- Closes the gap at the top of a robotic hand's back, between back shell and knuckles. It keeps fingers and dirt off the sensor leads.
- Measured from the centre of the arm's face: x to the thumb, y to the back, z to the fingertips (mm).
- Back shell: top edge slopes from y 15, z 98 to y 28, z 102.7; inner face at y 26.2.
- Palm cover: meets the cap at y 15. Its top edge is at z 104, drops to z 101.6 between x −20 and −22.5 and falls on to z 99.6 at x −46. Outside the little finger, at x −38.4, a rib on it rises to z 102.2. Its webs between the fingers are at x 19.4, −0.4 and −20.2.
- Sensor leads pass underneath, at z 100.3 at y 18.5 and rising to about z 101.4 at y 15.
- The hand's back is 82 mm wide here. Stay below z 108.
- No working load, only handling.
- One per hand, 800 yearly.

Nothing but handling loads this piece, so it is a thin PC-ABS moulding, 1.6 mm in the wall and open toward the palm. That leaves the sensor leads their room and lets the part draw along y.

It sits on the shell's sloping edge, which alone doesn't locate it. A tab 20 mm wide therefore reaches about 2.5 mm down inside the shell and lies 0.05 mm off its inner face. The cap goes on from above and is pushed back until the tab meets that face. Nothing holds it sideways, so a gluing jig must centre it, with the shell 0.7 mm proud at each side, until the bond has set. Bonding saves screws in a part too shallow for bosses.

The top lies at z 104.4 and from x −30 falls toward the little finger, as the palm cover's edge does, but it is still 2 mm above that edge at the hand's side. The palm cover's rib outside the little finger fills this step to about 0.4 mm below the cap's top, and so covers the slit under the cap's wall. Three low ridges, up to 0.9 mm high, carry the lines of the webs across to the back.

The model, in CadQuery:

```python
"""Knuckle cap."""

import math
from itertools import accumulate
import cadquery as cq

DRAFT = 1.2
PALM_ROWS = [
    (7, 26.5, 0, -23.5, 23.5, 25, 22, 25, 22),
    (9.5, 28.4, 0.5, -25, 25, 27, 24, 26, 23),
    (14, 30, 2, -25, 25, 28, 25, 27, 21),
    (19, 32.8, 4.5, -25, 25, 30, 26, 28, 19),
    (24, 35, 7, -24.5, 25, 31, 26, 28, 16),
    (32, 36.7, 11, -23.5, 26.3, 31, 24, 23, 14),
    (41, 38.3, 14, -20.5, 27.5, 30, 20, 17, 12),
    (50, 39.6, 15, -14.5, 27.5, 22, 13, 14, 11),
    (58, 40.4, 15, -10.3, 27.5, 11, 8, 14, 11),
    (65, 41, 15, -9.3, 27.5, 6.5, 6.5, 14, 11),
    (85, 41, 15, -9.3, 27.5, 6.5, 6.5, 14, 11),
    (109, 41, 15, -9.3, 27.5, 6.5, 6.5, 14, 11),
]
COVER_WALL = 1.6
PALM_BACK = PALM_ROWS[-1][4]
PARTING_Y = PALM_ROWS[-1][2]
WEBS_X = (19.4, -0.4, -20.2)  # the webs between the fingers
SHELL_PROUD = 0.7
SHELL_WALL = 2
SHELL_TOP = [(40, 107), (PARTING_Y, 98)]  # (y, z) of the back shell's upper edge, on which the knuckle cap sits
CAP_TOP, CAP_RIDGE = [(46, 104.4), (-30, 104.4), (-46, 101)], 105.3
CAP_TAB = (20, 24.8, 99.5)  # width, front, foot


def through(corners, width=100):
    """A side outline (y, z), drawn through along x."""
    return cq.Workplane("YZ", origin=(-width / 2, 0, 0)).polyline(corners).close().extrude(width)


def grown(corners, grow):
    """The corners of an anticlockwise outline, moved outward by grow."""
    points, out = [cq.Vector(a, b, 0) for a, b in corners], []
    for k, point in enumerate(points):
        come, go = (point - points[k - 1]).normalized(), (points[(k + 1) % len(points)] - point).normalized()
        tip = point + (come + go).normalized().cross(cq.Vector(0, 0, 1)) * (grow / math.cos(come.getAngle(go) / 2))
        out.append((tip.x, tip.y))
    return out


def drafted(corners, y0, y1, grow=0, angle=DRAFT):
    """An outline (x, z) at y0 that narrows toward y1."""
    loss = abs(y1 - y0) * math.tan(math.radians(angle))
    return (
        cq.Workplane("XZ", origin=(0, y0, 0))
        .polyline(grown(corners, grow)).close()
        .workplane(offset=y0 - y1)
        .polyline(grown(corners, grow - loss)).close()
        .loft(ruled=True)
    )


def bspline(poles):
    """A cubic B-spline with even knots, from its poles."""
    poles = [cq.Vector(*p) for p in poles]
    inner = poles[2:-2]
    points = [
        poles[0],
        poles[1] * (1 / 4) + poles[2] * (7 / 12) + poles[3] * (1 / 6),
        *((p + q * 4 + r) * (1 / 6) for p, q, r in zip(inner, inner[1:], inner[2:])),
        poles[-2] * (1 / 4) + poles[-3] * (7 / 12) + poles[-4] * (1 / 6),
        poles[-1],
    ]
    tangents = [(poles[1] - poles[0]) * 3, (poles[-1] - poles[-2]) * 3]
    return cq.Edge.makeSpline(points, tangents=tangents, parameters=[float(i) for i in range(len(points))], scale=False)


def section(z, half, mid, front, back, fx, fy, bx, by, draft):
    """A cross-section that is widest at y = mid, with an oval corner to each face."""
    edges = []
    for face, rx, ry in ((front, fx, fy), (back, bx, by)):
        depth, way = abs(face - mid), math.copysign(1, face - mid)
        lean = depth * math.tan(math.radians(draft))
        rx, ry = min(rx, 0.92 * (half - lean)), min(ry, 0.92 * depth)
        corner = [(half - rx + 1.026 * rx * math.cos(a), depth - ry + 1.026 * ry * math.sin(a)) for a in (math.pi / 8, math.pi / 4, 3 * math.pi / 8)]
        quarter = [(half, 0), (half, 0.5 * (depth - ry)), (half, depth - ry), *corner, (half - rx, depth), (0.75 * (half - rx), depth)]
        quarter = [(x - lean * y / depth, y) for x, y in quarter]
        poles = quarter + [(0, depth)] + [(-x, y) for x, y in reversed(quarter)]
        edges.append(bspline([(x, mid + way * y, z) for x, y in poles]))
    return cq.Wire.assembleEdges(edges)


def even(rows, count):
    """Rows at even steps, on curves that pass through the given rows without overshooting."""
    steps = [math.hypot(b[0] - a[0], max(abs(b[i] - a[i]) for i in (1, 3, 4))) for a, b in zip(rows, rows[1:])]
    rates = [[(v - u) / h for u, v in zip(a, b)] for a, b, h in zip(rows, rows[1:], steps)]
    slopes = [rates[0], *([2 * p * q / (p + q) if p * q > 0 else 0 for p, q in zip(a, b)] for a, b in zip(rates, rates[1:])), rates[-1]]
    marks, out = [0, *accumulate(steps)], []
    for i in range(count):
        s = marks[-1] * i / (count - 1)
        k = max(j for j in range(len(steps)) if marks[j] <= s)
        t, h = (s - marks[k]) / steps[k], steps[k]
        out.append([(1 + 2 * t) * (1 - t) ** 2 * a + t * (1 - t) ** 2 * h * p + t * t * (3 - 2 * t) * b + t * t * (t - 1) * h * q
                    for a, b, p, q in zip(rows[k], rows[k + 1], slopes[k], slopes[k + 1])])
    return out


def skin(rows, count, grow=0, shift=0, draft=DRAFT):
    """A smooth solid along z. grow thickens it all round, shift moves its widest line in y."""
    rows, wires = even(rows, count), []
    for k, (z, half, mid, front, back, *corners) in enumerate(rows):
        below, above = rows[max(k - 1, 0)], rows[min(k + 1, count - 1)]
        step = [grow * math.hypot(1, (above[i] - below[i]) / (above[0] - below[0])) for i in (1, 3, 4)]
        wires.append(section(z, half + step[0], mid + shift, front - step[1], back + step[2], *(r + grow for r in corners), draft))
    return cq.Workplane(obj=cq.Solid.makeLoft(wires))


def palm_skin(grow, shift):
    return skin(PALM_ROWS, 28, grow, shift)


def cap_tab():
    """It stops the cap against the shell's inner face."""
    width, front, foot = CAP_TAB
    return drafted([(-width / 2, foot), (width / 2, foot), (width / 2, CAP_TOP[0][1] - 1), (-width / 2, CAP_TOP[0][1] - 1)], front, PALM_BACK + SHELL_PROUD - SHELL_WALL - 0.05)


outline, top = [(-46, 90), (46, 90), *CAP_TOP], CAP_TOP[0][1]

outside = drafted(outline, PARTING_Y - 1, 29)
for x in WEBS_X:
    outside = outside.union(drafted([(x - 1.6, top - 1), (x + 1.6, top - 1), (x + 0.8, CAP_RIDGE), (x - 0.8, CAP_RIDGE)], PARTING_Y - 1, 29))
outside = (
    outside
    .intersect(palm_skin(0, -2))
    .intersect(through([*SHELL_TOP[::-1], (40, 115), (PARTING_Y - 2, 115), (PARTING_Y - 2, SHELL_TOP[1][1] - 0.1)]))
    .union(cap_tab())
)

room = (
    drafted(outline, PARTING_Y - 3, 29, grow=-COVER_WALL)
    .intersect(palm_skin(-COVER_WALL, -3))
    .cut(cap_tab())
)

# all that lies on the back's side of the covers' parting
back_side = through([(PARTING_Y, 50), (80, 50), (80, 150), (PARTING_Y, 150)])

result = outside.cut(room).intersect(back_side)
```
